- The part turns a draw tube's axial pull into the inward pull on three chuck jaws. Depths are from the chuck's face, jaws open.
- Jaw hooks at 0°, 120° and 240°: T-heads 35 wide and 9.96 thick on a 20 mm web, leaning 13°. Their inner face is 46 mm from the axis at 32 deep, and further out behind.
- Body: bore 148, floor 32 deep; ahead of that, 108 across to 17.5 deep.
- Rear stop: 95 deep, after 19 mm of stroke.
- A fixed sleeve, 79.6 outside, reaches 48 deep through the middle.
- Draw nut: flange 102 across and 5.7 thick, seated 61 deep; nose tapering from 94 to 86, tip at 49.5. A 134.7 mm ring behind it takes six M8 screws on 117, 15° either side of 60°, 180° and 300°.
- Pull 43 kN; each hook pushes outward with 49 kN. 500,000 clampings, greased every shift.
- 2,000 a year.

Each hook drags under 49 kN half a million times, so I want hard faces on a tough core: 20MnCr5, a forged ring, turned, slotted on an indexing fixture, case hardened and ground.

The slots run right through at 13°. Each of their sides is one full round of 10.8 mm, because the lips bend outward and a sharp root would crack. The lips end at the ring's seat, 61 mm deep, where they are still about 9 mm thick; further back they would taper away. They open 0.1 mm toward their mouth for a jaw that tilts. Their outside is relieved by 0.3 mm, so that a loaded lip doesn't rub the bore.

The outside is 147.95 mm, and its rear end lies 76 mm deep, 19 mm from the stop. In front, a 95 mm hub carries the slots' floors on and leads the hooks in at assembly. A groove round the outside spreads grease to the bore.

The model, in CadQuery:

```python
"""Plunger."""

from math import cos, radians, sin, tan
import cadquery as cq

JAW_ANGLES = (0, 120, 240)
GAP_ANGLES = (60, 180, 300)
PAIR_ANGLES = tuple(gap + side for gap in GAP_ANGLES for side in (-15, 15))
ROOM = 0.5  # a side, where faces only pass each other
EDGE = 0.5
TAP_DRILL = {4: 3.3, 6: 5, 8: 6.8, 10: 8.5, 12: 10.2}
BODY_L = 100
RECESS_DEPTH = 5
BORE_D, BORE_FLOOR, BORE_PLAY = 148, -32, 0.05
CENTRE_D = 80
THREAD_DEPTH, DRILL_DEPTH = 17, 22  # blind tapped holes
WEDGE_ANGLE, STROKE = 13, 19
SLOPE = tan(radians(WEDGE_ANGLE))
WEDGE_X, HOOK_T, HOOK_W, WEB_W = 46, 10, 35, 20  # WEDGE_X: the slot's floor at the plunger's front
ROOT_BITE = 0.4
SLOT_SIDE_D = HOOK_T + 2 * ROOT_BITE  # each side of a slot is one full round, from floor to lip
LIP_EASE = 0.1  # the lips open toward their mouth, and bear along their length when the jaw tilts under load
LEAD, LEAD_L, LEAD_D = 1, 31, 20  # chamfers on the hook's tip and across the lips' mouth, with round run-outs
WINDOW_R = 1  # corners of the windows from the slots into the flange's seat
GREASE_DEPTH = 0.7
BORE_GROOVE_Z, BORE_GROOVE_D = -45, 3  # round the plunger: takes what the wedge throws outward to the bore
ADAPTER_T = 18
SPINDLE_NOSE = 16
ADAPTER_FRONT = RECESS_DEPTH - BODY_L
ADAPTER_REAR = ADAPTER_FRONT - ADAPTER_T
PLUNGER_REAR = ADAPTER_FRONT + STROKE
HUB_D, HUB_TIP = 95, -19  # the slots' floors run on over the hub and lead the hooks in
LIP_RELIEF, LIP_ARC, LIP_RUN_OUT = 0.3, 68, 10  # the lips spring 0.1 outward at full pull and stay clear of the bore
SKIRT_GAP = 48  # the lips end at the ring's seat, before they grow thin
RING_D, RING_T, RING_SEAT = 135, 15, -61  # passes through the adapter
RING_SCREW = 8
RING_CIRCLE = 117
NUT_D = 94
NUT_TIP_D = 86
FLANGE_D = 102
FLANGE_T = 6
NUT_REAR = ADAPTER_REAR + SPINDLE_NOSE + STROKE + 1  # at full stroke it stays 1 ahead of the spindle's nose
NUT_PLAY = 0.3
DRAW_L = 20
THREAD_RELIEF_W = 3.5
COLLAR_T = 4
COLLAR_Z = NUT_REAR + DRAW_L + THREAD_RELIEF_W
NUT_TIP, FLANGE_SEAT = COLLAR_Z + COLLAR_T, RING_SEAT + FLANGE_T


def wedge_x(z, out=0):
    """Where a wedge face lies at height z, if it is `out` from the slot's floor."""
    return WEDGE_X + (BORE_FLOOR - z) * SLOPE + out / cos(radians(WEDGE_ANGLE))


def both_sides(half):
    """A symmetric outline from its half at +u."""
    return half + [(-u, v) for u, v in reversed(half)]


def turned(outline):
    """A piece turned about Z from (diameter, z) corners."""
    return (
        cq.Workplane("XZ")
        .polyline([(d / 2, z) for d, z in outline])
        .close()
        .revolve(360, (0, 0, 0), (0, 1, 0))
    )


def tapped(d):
    """The room of a blind tapped hole along +Z, with a chamfered mouth and the drill's point."""
    tip_d = TAP_DRILL[d]
    return turned([
        (0, -1), (d + 2 * EDGE, -1), (d + 2 * EDGE, 0), (d, EDGE), (d, THREAD_DEPTH),
        (tip_d, THREAD_DEPTH), (tip_d, DRILL_DEPTH), (0, DRILL_DEPTH + tip_d / 2 / tan(radians(59)))])


def polar(r, angle):
    return r * cos(radians(angle)), r * sin(radians(angle))


PLUNGER_D = BORE_D - BORE_PLAY
NUT_POCKET = [(RING_D, RING_SEAT), (FLANGE_D + 2 * NUT_PLAY, RING_SEAT), (FLANGE_D + 2 * NUT_PLAY, FLANGE_SEAT),
              (NUT_D + 2 * ROOM, FLANGE_SEAT), (NUT_TIP_D + 2 * ROOM, NUT_TIP + ROOM), (CENTRE_D, NUT_TIP + ROOM)]
PLUNGER_OUTLINE = [
    (CENTRE_D + 2 * EDGE, HUB_TIP), (CENTRE_D, HUB_TIP - EDGE), *NUT_POCKET[::-1], (RING_D, PLUNGER_REAR),
    (PLUNGER_D - 2, PLUNGER_REAR), (PLUNGER_D, PLUNGER_REAR + 1), (PLUNGER_D, BORE_FLOOR - 1), (PLUNGER_D - 2, BORE_FLOOR),
    (HUB_D, BORE_FLOOR), (HUB_D, HUB_TIP - 1), (HUB_D - 2, HUB_TIP)]
HEAD_HALF, THROAT_HALF = HOOK_W / 2 + ROOM, WEB_W / 2 + ROOM
LIP_PATH_R = PLUNGER_D / 2 - LIP_RELIEF + LIP_RUN_OUT
LIP_LINE = (wedge_x(RING_SEAT, HOOK_T), RING_SEAT), (wedge_x(BORE_FLOOR, HOOK_T + LIP_EASE), BORE_FLOOR)

# Across the slot: u along its width, v outward from its floor
slot_plane = (
    cq.Workplane("XY", origin=(WEDGE_X, 0, BORE_FLOOR))
    .transformed(rotate=(0, -WEDGE_ANGLE, 0))
    .transformed(rotate=(0, 0, -90))
    .plane
)
slot = (
    cq.Workplane(slot_plane)
    .polyline(both_sides([(HEAD_HALF, 0), (HEAD_HALF, HOOK_T), (THROAT_HALF, HOOK_T), (THROAT_HALF, WEDGE_X)]))
    .close()
    .extrude(BODY_L, both=True)
)
slot_sides = (
    cq.Workplane(slot_plane)
    .pushPoints(both_sides([(HEAD_HALF, HOOK_T / 2)]))
    .circle(SLOT_SIDE_D / 2)
    .extrude(BODY_L, both=True)
)
lip_ease = (
    cq.Workplane("XZ")
    .polyline([(WEDGE_X, BORE_FLOOR), *LIP_LINE])
    .close()
    .extrude(HEAD_HALF, both=True)
)
# Lead-in at the lips' mouth
lead_in = (
    cq.Workplane("XY", origin=(wedge_x(BORE_FLOOR, HOOK_T), 0, BORE_FLOOR))
    .transformed(rotate=(0, 90 - WEDGE_ANGLE, 0))
    .center(LEAD - LEAD_D / 2, 0)
    .slot2D(LEAD_L + LEAD_D, LEAD_D, 90)
    .extrude(2 * LEAD, taper=45)
)
# A window leaves no thin wall between the slot and the flange's seat
window = (
    cq.Workplane("YZ", origin=(0, 0, RING_SEAT))
    .rect(2 * HEAD_HALF, 2 * FLANGE_T)
    .extrude(wedge_x(RING_SEAT, HOOK_T / 2))
    .edges("|X")
    .fillet(WINDOW_R)
)
skirt_gap = (
    cq.Workplane("XY", origin=(0, 0, RING_SEAT - RING_T))
    .box(BORE_D, SKIRT_GAP, RING_T, centered=(False, True, False))
)
slot = slot.union(slot_sides).union(lip_ease).union(lead_in).union(window).union(skirt_gap)

groove = (
    cq.Workplane("XZ")
    .moveTo((PLUNGER_D + BORE_GROOVE_D) / 2 - GREASE_DEPTH, BORE_GROOVE_Z)
    .circle(BORE_GROOVE_D / 2)
    .revolve(360, (0, 0, 0), (0, 1, 0))
)

lip_inner, lip_outer = LIP_PATH_R - LIP_RUN_OUT, LIP_PATH_R + LIP_RUN_OUT
lip_relief = (
    cq.Workplane("XY")
    .moveTo(*polar(lip_inner, -LIP_ARC / 2))
    .threePointArc((lip_inner, 0), polar(lip_inner, LIP_ARC / 2))
    .tangentArcPoint(polar(lip_outer, LIP_ARC / 2), relative=False)
    .threePointArc((lip_outer, 0), polar(lip_outer, -LIP_ARC / 2))
    .tangentArcPoint(polar(lip_inner, -LIP_ARC / 2), relative=False)
    .close()
    .extrude(-BODY_L)
)

p = turned(PLUNGER_OUTLINE).cut(groove)
for angle in JAW_ANGLES:
    p = p.cut(slot.rotate((0, 0, 0), (0, 0, 1), angle))
for angle in JAW_ANGLES:
    p = p.cut(lip_relief.rotate((0, 0, 0), (0, 0, 1), angle))

ring_screw = tapped(RING_SCREW).translate((RING_CIRCLE / 2, 0, RING_SEAT))
for angle in PAIR_ANGLES:
    p = p.cut(ring_screw.rotate((0, 0, 0), (0, 0, 1), angle))

result = p
```
